Turning this part raises a microscope's stage. It lies across the arm; positions are in mm along its axis from the arm's middle, plus to the right.

- Drive a rack of module 0.5, 10 mm wide between ±5, with its pitch line 3.4 mm from the axis. One turn should lift about 20 mm.
- Run in a fixed sleeve bored 8.05 mm from -22 to 7 and 5.48 mm from 7 to 30.5. It goes in from the left.
- Grip the left knob, whose 7.92 mm bore runs from -22.05 to -35.05.
- Take a gear wheel at 30.7 to 33.7, bore 5.46, driven by a round key of 1.5 mm centred at radius 2.7.
- Let a separate 2.5 mm shaft turn freely through its whole length.
- Lift 25 N; survive 700 N mm if a knob is forced against the end stop.
- 20,000 a year.

Thirteen teeth of module 0.5 move the rack π x 0.5 x 13 = 20.4 mm a turn. So few teeth would be undercut, so they are shifted outward by 0.3 of the module. Their tips then measure 7.8 mm and still pass through the sleeve's 8.05 mm bore.

Forced against the stop, the teeth carry 700/3.25 = 215 N. At a form factor of about 0.35 the root sees 215/(10 x 0.5 x 0.35) = 120 MPa, which free-cutting steel bears.

The piece is 67.7 mm long with a 3 mm bore, so it is turned from tube, which saves a deep, thin hole. The bore leaves 0.25 mm all round the inner shaft. On both sides of the teeth the diameter drops to about 5.4 mm, below their 5.55 mm root, so that the hob can run out.

The left end is 8 mm and knurled over 10 mm for the knob. At the right end a slot takes half of the round key and leaves 0.45 mm above the bore.

The model, in build123d:

```python
"""Focus pinion."""

from collections import namedtuple
from math import acos, cos, degrees, pi, radians, sin, tan
from build123d import *

Z = Vector(0, 0, 1)
CUT = Mode.SUBTRACT
Gear = namedtuple("Gear", "module teeth shift", defaults=(0,))
Turned = namedtuple("Turned", "start outer inner threads knurls", defaults=((), (), ()))  # threads and hidden knurls are cut, but drawn smooth
PITCH = {2: 0.4, 2.5: 0.45, 3: 0.5, 4: 0.7, 5: 0.8, 20: 0.75, 25: 0.75}
MODULE, BACKLASH = 0.5, 0.05
PINION = Gear(MODULE, 13, 0.3)
FOCUS_PINION = Turned(-34, [(8, -12), (5.4, -5), (7.8, 5), (5.43, 33.7)], [(3, 33.7)], [], [(-34, -24)])
OUTPUT_WHEEL = Turned(30.7, [(16.96, 33.7)], [(5.46, 33.7)])
KEY_D, KEY_R = 1.5, 2.7  # round key between these two


def polar(r, angle, z=0):
    return Vector(r * cos(radians(angle)), r * sin(radians(angle)), z)


def on(hole, sunk=0):
    """The place of a screw in a hole."""
    return Plane(Vector(hole.at) + hole.way * sunk, z_dir=-hole.way).location


def outline(points):
    """A face within corners (u, v) or rounded corners (u, v, radius)."""
    with BuildSketch() as sketch:
        turning = sum(a[0] * b[1] - a[1] * b[0] for a, b in zip(points, points[1:] + points[:1]))
        Polygon(*[p[:2] for p in (points if turning > 0 else points[::-1])], align=None)
        for u, v, r in (p for p in points if len(p) == 3 and p[2]):
            fillet(sketch.vertices().sort_by_distance((u, v, 0))[0], r)
    return sketch.face()


def revolved(points):
    with BuildPart() as part:
        with BuildSketch(Plane.XZ):
            add(outline(points))
        revolve(axis=Axis.Z)
    return part.part


def rod(d, start, end, at=(0, 0), draft=0):
    """A cylinder along z, or a cone that narrows from start by draft."""
    return revolved([(0, start), (d / 2, start), (d / 2 - abs(end - start) * tan(radians(draft)), end), (0, end)]).moved(Pos(*at))


def contour(start, steps):
    """Steps of a turned piece as points (radius, z)."""
    points = []
    for *d, z in steps:
        points += [(d[0] / 2, start), (d[-1] / 2, z)]
        start = z
    return list(dict.fromkeys(points))


def drill(holes):
    cuts = []
    for h in holes:
        pitch = PITCH[h.d] if h.kind == "tap" else 0
        r, deep = (h.d - pitch) / 2, h.depth + 2 * pitch
        mouth = [(h.sink / 2, 1), (h.sink / 2, 0), (r, r - h.sink / 2)] if h.sink else [(h.d / 2, h.d / 5)]
        points = [(0, mouth[0][1]), *mouth, (h.d / 2, -h.depth), (r, -h.depth), (r, -deep), (0, -deep - 0.6 * r)]
        cuts.append(revolved(list(dict.fromkeys(points))).moved(on(h)))
    if cuts:
        add(cuts, mode=CUT)


def slot(a, b, d, start, end, plane=Plane.XY):
    with BuildPart() as part:
        with BuildSketch(plane.offset(start)):
            SlotCenterPoint((Vector(a) + Vector(b)) / 2, b, d)
        extrude(amount=end - start)
    return part.part


def toothed(gear, start, end):
    """An involute spur gear of 20 degrees, with a tooth on +x."""
    m, n, shift = gear
    involute = lambda a: tan(a) - a
    base, root, tip = m * n / 2 * cos(radians(20)), m * (n / 2 + shift - 1.25), m * (n / 2 + shift + 1)
    at_base = (pi / 2 + 2 * shift * tan(radians(20)) - BACKLASH / m) / n + involute(radians(20))
    low = max(base, root)
    flank = [(r, degrees(at_base - involute(acos(base / r)))) for r in (low, (low + tip) / 2, tip)]
    with BuildLine() as tooth:
        for s in (-1, 1):
            ThreePointArc(*[polar(r, s * half) for r, half in flank])
            if root < low:
                Line(polar(root, s * flank[0][1]), polar(low, s * flank[0][1]))
        Line(polar(tip, -flank[2][1]), polar(tip, flank[2][1]))
        Line(polar(root, flank[0][1]), polar(root, 360 / n - flank[0][1]))
    with BuildPart() as part:
        extrude(Face(Wire([edge.rotate(Axis.Z, 360 * k / n) for k in range(n) for edge in tooth.edges()])), end - start, Z)
    return part.part.moved(Pos(0, 0, start))


def make_turned(sizes, holes=()):
    outer = contour(sizes.start, sizes.outer)
    with BuildPart() as part:
        add(revolved(outer + contour(sizes.start, sizes.inner or [(0, outer[-1][1])])[::-1]))
        drill(holes)
    return part.part


def make_pinion(sizes, gear, holes=()):
    """A turned piece with teeth on its step of the gear's tip diameter."""
    with BuildPart() as part:
        add(make_turned(sizes, holes))
        add(rod(40, *face_width(sizes, gear)).cut(toothed(gear, *face_width(sizes, gear))), mode=CUT)
    return part.part


def face_width(sizes, gear):
    return [z for r, z in contour(sizes.start, sizes.outer) if abs(r - gear.module * (gear.teeth / 2 + gear.shift + 1)) < 0.01]


with BuildPart() as part:
    add(make_pinion(FOCUS_PINION, PINION))
    add(slot((0, OUTPUT_WHEEL.start), (0, 36), KEY_D, KEY_R - KEY_D / 2, 4, Plane.YZ), mode=CUT)

result = part.part
```
